At the hip of a drone's retracting leg, this piece joins the leg tube to its pivot and to the links that raise it. From the pivot's axis, the tube of 15 mm outside diameter leaves along x and has a 3.2 mm cross hole at x = 44.5 mm for an M3 bolt, and a link pin of 4.96 mm lies parallel to the pivot at x = 37, y = 11.5 mm, between links 19 mm apart; the pivot turns in two flanged bushes, 7 mm outside and 6 mm long, whose 2.6 mm flanges must fit between cheeks 24 mm apart. It swings 61° and, in a hard landing, carries 121 N upward at the skid, 276.5 mm down a leg that stands 26.5° from upright, with 455 N at the link pin; the yearly need is 600.

The landing brings 121 N x 0.123 m = 14.9 N m to this piece, so tube, pivot and link pin sit in one block of 6061-T6. It is milled with the pivot and pin holes reamed in the same set-up as the outline, which keeps them parallel.

The body is 18.5 mm thick. With both flanges that makes 23.7 mm, and leaves 0.15 mm of play at each cheek. The tube's seat is 15.1 mm in bore and 36 mm deep, over twice the tube's diameter, so that its walls carry the bending and the bolt only retains the tube.

The lug for the link pin runs on to the mouth, where it gives the cross bolt about 8 mm of thread without a nut. A slot of 14 x 7 mm through the body takes out weight.

The model, in CadQuery:

```python
"""Leg socket. Pivot on z, the leg along x, the link's lug at +y."""

import cadquery as cq

CLEAR = {2: 2.2, 2.5: 2.7, 3: 3.2}  # clearance drills
LEAD_IN = 0.5
BOND = 0.1  # play of the leg tube in its seat
LEG_D = 15
LUG = (37, 11.5)  # link pin on the leg socket: along the leg, outward
LEG_SOCKET_W, LEG_SOCKET_T, LEG_SOCKET_L, LEG_SEAT, LEG_BOLT, LUG_R = 19, 18.5, 50, 14, 44.5, 4.5
LEG_WINDOW = (22, 14, 7)
PIN_D = 5
BUSH_D = 7

half = LEG_SOCKET_W / 2
lug_x, lug_y = LUG[0] - LUG_R, LUG[1] + LUG_R

socket = (
    cq.Workplane("XY", origin=(0, 0, -LEG_SOCKET_T / 2))
    .moveTo(0, -half)
    .lineTo(LEG_SOCKET_L, -half)
    .lineTo(LEG_SOCKET_L, lug_y)
    .lineTo(lug_x, lug_y)
    .lineTo(lug_x, half)
    .lineTo(0, half)
    .threePointArc((-half, 0), (0, -half))
    .close()
    .extrude(LEG_SOCKET_T)
)
socket = socket.edges(cq.selectors.NearestToPointSelector((lug_x, lug_y, 0))).fillet(LUG_R - 1.2)
socket = socket.edges(cq.selectors.NearestToPointSelector((lug_x, half, 0))).fillet(3.1)

# window, pivot bush and link pin
socket = (
    socket.faces(">Z")
    .workplane(origin=(0, 0, 0))
    .pushPoints([(LEG_WINDOW[0], 0)])
    .slot2D(*LEG_WINDOW[1:])
    .cutThruAll()
    .pushPoints([(0, 0)])
    .hole(BUSH_D)
    .pushPoints([LUG])
    .hole(PIN_D)
)

# seat of the leg tube, with the chamfer at its mouth
seat = (
    cq.Workplane("YZ", origin=(LEG_SEAT, 0, 0))
    .circle((LEG_D + BOND) / 2)
    .extrude(LEG_SOCKET_L - LEG_SEAT)
)
socket = socket.cut(seat).faces(">X").edges("%CIRCLE").chamfer(LEAD_IN)

# leg bolt: clearance on the -y side, core hole through the lug side
bolt = cq.Workplane("XZ", origin=(LEG_BOLT, 0, 0))
socket = socket.cut(bolt.circle(3 / 2).extrude(LEG_SOCKET_W, both=True))
socket = socket.cut(bolt.circle(CLEAR[3] / 2).extrude(LEG_SOCKET_W))

result = socket
```
